- A cover for the top of a right robot wrist: it keeps fingers and cables out of a small belt drive.
- Datum: the hand's roll axis is z; the forearm lies toward −y.
- Fixing: the wrist's metal cross has its top at z = 26.5, spans x = −20 to 9 and reaches back to y = −25. It offers two M2.5 holes at (−14, −16) and (3, −16).
- To be covered: pulleys at (0, −41) and (−28.9, −41), up to 9 mm in radius and z = 24.5. They stand on a plate with its top at z = 13.5, x = −42 to 16, y = −25 to −57.
- The hand's fork swings ±35° about z, forward of y = −10, with its top at z = 32. A pivot screw's head, Ø8, reaches z = 34.
- The whole wrist tips about the x axis inside fixed covers; stay within 74 mm of that axis. Fixed parts also stand on either side: a bracket's face at x = 19 and a cover at x = −44.
- No load but handling. Two a year.

The cover flows from a low drive housing over a moving fork, and only two are made a year. Powder-printed PA12 gives that shape with a 2 mm wall and no tool.

It is an open-bottomed shell from y = 24 back to y = −60, closed at the rear with a 6 mm edge radius. Its rim sits at z = 14, half a millimetre above the drive plate. The roof is 31 to 38 mm high, which clears the pulleys and the pivot screw. The rear top corner lies at most √(60² + 31²) = 67.5 mm from the tipping axis, inside the 74 mm allowed. The sides reach x = −43 and 18.5, and so pass the fixed parts with 1 mm and 0.5 mm to spare.

Over the fork everything below z = 32.8 is cut away. That leaves 0.8 mm above the fork, and the hand can swing freely.

Both screws sit in wells with floors 2.5 mm thick that rest on the cross. Their heads are sunk and clamp a solid pad, not the thin roof.

A shell alone would not keep fingers out. Between the cross's side at x = −20 and the hood's wall it is open below, in front of the drive plate: the gap is about 13 mm across, and the motor's pulley turns only 10 mm behind the plate's front edge. So a 2 mm wall stands across the inside at y = −26 to −28, from the roof down to z = 17. It clears the gear's screw heads, which reach z = 16.5, by 0.5 mm and the pulleys by 4 mm, and leaves a slit of 3.5 mm above the plate, too low for a finger.

The part in CadQuery (millimetres):

```python
"""Wrist hood R. It is drawn as the left hood, with the forearm toward +y, and mirrored at the end."""

import math
import cadquery as cq

CROSS_OUT = 26.5
CROSS_BACK = 25
HOOD_SCREWS = [(-14, 16), (3, 16)]
HAND_FORK_OUT = 32
COVER_WALL = 2
HOOD_ROWS = [(-24, -19, 18.5, 37, 3), (4, -27, 18.5, 38, 4), (30, -43, 18.5, 35, 5), (60, -43, 18.5, 31, 5)]  # along, from, to across, top, fullness
HOOD_RIM = 14
HOOD_EDGE = 6  # the edge radius of the closed end
FENCE_Y, FENCE_Z = 26, 17  # the front and the foot of a wall across the inside, which keeps fingers from the belt drive


def section(y, x0, x1, top, n, rim):
    """The outline across Y at y: x0 to x1 wide at the rim, and up to top. n: 2 an ellipse, 3 full, 6 nearly square."""
    x, half, high = (x0 + x1) / 2, (x1 - x0) / 2, top - rim
    fine = []
    for k in range(401):
        t = k * math.pi / 400
        rise = math.sin(t) ** (2 / n) if 0 < k < 400 else 0
        fine.append(cq.Vector(x - half * math.copysign(abs(math.cos(t)) ** (2 / n), math.cos(t)), y, rim + high * rise))
    run = [0]
    for a, b in zip(fine, fine[1:]):
        run.append(run[-1] + (b - a).Length)
    points = [fine[0]]
    for k in range(1, 12):
        s = run[-1] * k / 12
        i = sum(r <= s for r in run) - 1
        points.append(fine[i] + (fine[i + 1] - fine[i]) * ((s - run[i]) / (run[i + 1] - run[i])))
    points.append(fine[-1])
    ways = [cq.Vector(0, 0, way * run[-1] / 12) for way in (1, -1)]
    arch = cq.Edge.makeSpline(points, tangents=ways, parameters=list(range(13)), scale=False)
    return cq.Wire.assembleEdges([arch, cq.Edge.makeLine(cq.Vector(x1, y, rim), cq.Vector(x0, y, rim))])


def even(rows):
    """Rows at even steps, on curves that pass through the given ones and never overshoot them: a loft through uneven sections bulges."""
    steps = [math.hypot(b[0] - a[0], max(abs(v - u) for u, v in zip(a[1:4], b[1:4]))) for a, b in zip(rows, rows[1:])]
    rates = [[(v - u) / h for u, v in zip(a, b)] for a, b, h in zip(rows, rows[1:], steps)]
    slopes = [rates[0], *([2 * p * q / (p + q) if p * q > 0 else 0 for p, q in zip(a, b)] for a, b in zip(rates, rates[1:])), rates[-1]]
    out, count = [], min(max(round(sum(steps) / 15), 20), 40)
    for i in range(count):
        s, k = i * sum(steps) / (count - 1), 0
        while k < len(steps) - 1 and s > steps[k]:
            s, k = s - steps[k], k + 1
        t, h = s / steps[k], steps[k]
        out.append([
            (1 + 2 * t) * (1 - t) ** 2 * a + t * (1 - t) ** 2 * h * p + t * t * (3 - 2 * t) * b + t * t * (t - 1) * h * q
            for a, b, p, q in zip(rows[k], rows[k + 1], slopes[k], slopes[k + 1])
        ])
    return out


def body(wall=0):
    """The smooth solid above the rim through HOOD_ROWS, closed at the far end with a rounded edge.
    With wall: the room inside, which runs 1 past the open end and 1 below the rim."""
    rows = []
    for k, (y, x0, x1, top, n) in enumerate(HOOD_ROWS):
        before, after = HOOD_ROWS[max(k - 1, 0)], HOOD_ROWS[min(k + 1, len(HOOD_ROWS) - 1)]
        inset = [wall * math.hypot(1, (after[i] - before[i]) / (after[0] - before[0])) for i in (1, 2, 3)]
        rows.append((y, x0 + inset[0], x1 - inset[1], top - inset[2], n))
    past = 1 if wall else 0
    rows[0] = (rows[0][0] - past, *rows[0][1:])

    y, x0, x1, top, n = rows.pop()
    depth = HOOD_EDGE - wall
    for f in (1, 0.99, 0.97, 0.93, 0.87, 0.8, 0.7, 0.6, 0.5, 0.4, 0.3, 0.2, 0.12):
        edge = depth * (1 - f)
        rows.append((y - wall - depth * (1 - math.sqrt(1 - f * f)), x0 + edge, x1 - edge, top - edge, n))

    return cq.Workplane(obj=cq.Solid.makeLoft([section(*r, HOOD_RIM - past) for r in even(rows)]))


CLEAR = {2: 2.4, 2.5: 2.9, 3: 3.4, 4: 4.5, 5: 5.5, 6: 6.6, 8: 9}
HEAD_D = {2: 3.8, 2.5: 4.5, 3: 5.5, 4: 7, 5: 8.5, 6: 10, 8: 13}
WELL_FLOOR = 2.5
FAR = 300


def block(x0, x1, y0, y1, z0, z1):
    return cq.Workplane("XY", origin=(x0, y0, z0)).box(x1 - x0, y1 - y0, z1 - z0, centered=False)


def screw_holes(d, z0):
    return cq.Workplane("XY", origin=(0, 0, z0)).pushPoints(HOOD_SCREWS).circle(d / 2).extrude(FAR)


def half_shell(seat_z, m):
    """Half a cover, with a sunk well for each screw, whose floor bears on the frame at seat_z."""
    hollow = body(COVER_WALL).cut(screw_holes(HEAD_D[m] + 4.5, seat_z))
    return (
        body()
        .cut(hollow)
        .cut(screw_holes(CLEAR[m], seat_z - 1))
        .cut(screw_holes(HEAD_D[m] + 1, seat_z + WELL_FLOOR))
    )


def make_wrist_hood_l():
    fence = block(-FAR, FAR, FENCE_Y, FENCE_Y + COVER_WALL, FENCE_Z, FAR).intersect(body(COVER_WALL / 2))  # it ends within the shell's wall
    return (
        half_shell(CROSS_OUT, 2.5)
        .cut(block(-22, FAR, -FAR, CROSS_BACK + 0.5, 0, CROSS_OUT))  # the cross
        .cut(block(-FAR, FAR, -FAR, 10, 0, HAND_FORK_OUT + 0.8))  # the hand fork swings here
        .union(fence)
    )


result = make_wrist_hood_l().mirror("XZ")
```
